Electronics bay of a robotic mower: seal between the chassis and the bay's screwed cover.

- Both faces are flat moulded plastic. Screw bosses hold them 2 mm apart.
- Two slots go right through the chassis face, beside the rear bosses at y ±70: each runs from x -62.5 to -56 and is 5 mm wide. They are open to the outside below.
- Area to enclose, symmetric about y 0, in mm from the rear axle's centre: x -52.5 to 118.5 out to y ±196.5, then on to x 180 out to y ±112. Outer corners have radii of 7 at the wide part and 12 at the front; the inner corners have 16.
- Boss centres, 9 mm diameter, outside that area: (-67, ±70), (-63, ±207), (134, ±178), (156, ±126), (195, ±55).
- Rain, dew and garden dirt outside; the cover is opened only for repair.
- Ten screws into plastic must be able to close it.
- 20,000 a year.

Ten screws in plastic cannot squeeze a hard rubber gasket evenly over this length, so the seal is soft closed-cell foam. It is 3 mm thick and is pressed to the 2 mm that the bosses set. That third of squeeze takes up the unevenness of moulded faces.

The inner edge follows the enclosed area exactly. The band is 7 mm wide all round and still passes the nearest bosses with 2.5 mm to spare, so they stay outside the sealed area and need no holes in the foam. The two slots in the chassis reach 3.5 mm under the band, from x -59.5 to -56. There it seals only on the 3.5 mm that are left, up to x -52.5. That strip is unbroken and still wider than the foam is thick, but it is the seal's narrowest place, so the ring must be laid with its inner edge on the edge of the enclosed area.

A flat ring of one thickness can be cut from sheet with a steel-rule die, which is a cheap tool. Cutting it in one piece leaves no joint that could leak.

The model, in OpenSCAD:

```openscad
// Bay seal.

$fn = 96;

WALL = 3.5;
TUB = [-56, 122, -200, 200];
GASKET_T = 3;
BAY_SEAL_W = 7;

// A symmetric outline from its right-hand half [x, y, corner radius].
function both(half) = concat(
    half,
    [for (i = [len(half) - 1 : -1 : 0])
        if (half[i][1] != 0) [half[i][0], -half[i][1], half[i][2]]]
);

function xy(corner) = [corner[0], corner[1]];
function unit(v) = v / norm(v);

// The arc that rounds corner p, between the directions a (in) and b (out).
function corner_arc(p, a, b, radius, grow) =
    let (
        turn = atan2(cross(a, b), a * b),
        side = sign(turn),
        centre = p + unit(b - a) * radius / cos(turn / 2),
        start = atan2(a[1], a[0]) - side * 90,
        steps = round($fn * abs(turn) / 360)
    )
    [for (i = [0 : steps])
        let (angle = start + turn * i / steps)
        centre + (radius + side * grow) * [cos(angle), sin(angle)]];

// The closed outline through counter-clockwise corners [x, y, radius], grown outward.
function outline(corners, grow = 0) =
    let (n = len(corners))
    [for (k = [0 : n - 1])
        let (
            p = xy(corners[k]),
            a = unit(p - xy(corners[(k + n - 1) % n])),
            b = unit(xy(corners[(k + 1) % n]) - p)
        )
        each corner_arc(p, a, b, corners[k][2], grow)];

// The inner edge of the seal round the electronics bay.
seal_outline = both([
    [TUB[0] + WALL, TUB[2] + WALL, 7],
    [TUB[1] - WALL, TUB[2] + WALL, 7],
    [TUB[1] - WALL, -112, 16],
    [180, -112, 12]
]);

linear_extrude(height = GASKET_T)
    difference() {
        polygon(outline(seal_outline, grow = BAY_SEAL_W));
        polygon(outline(seal_outline));
    }
```
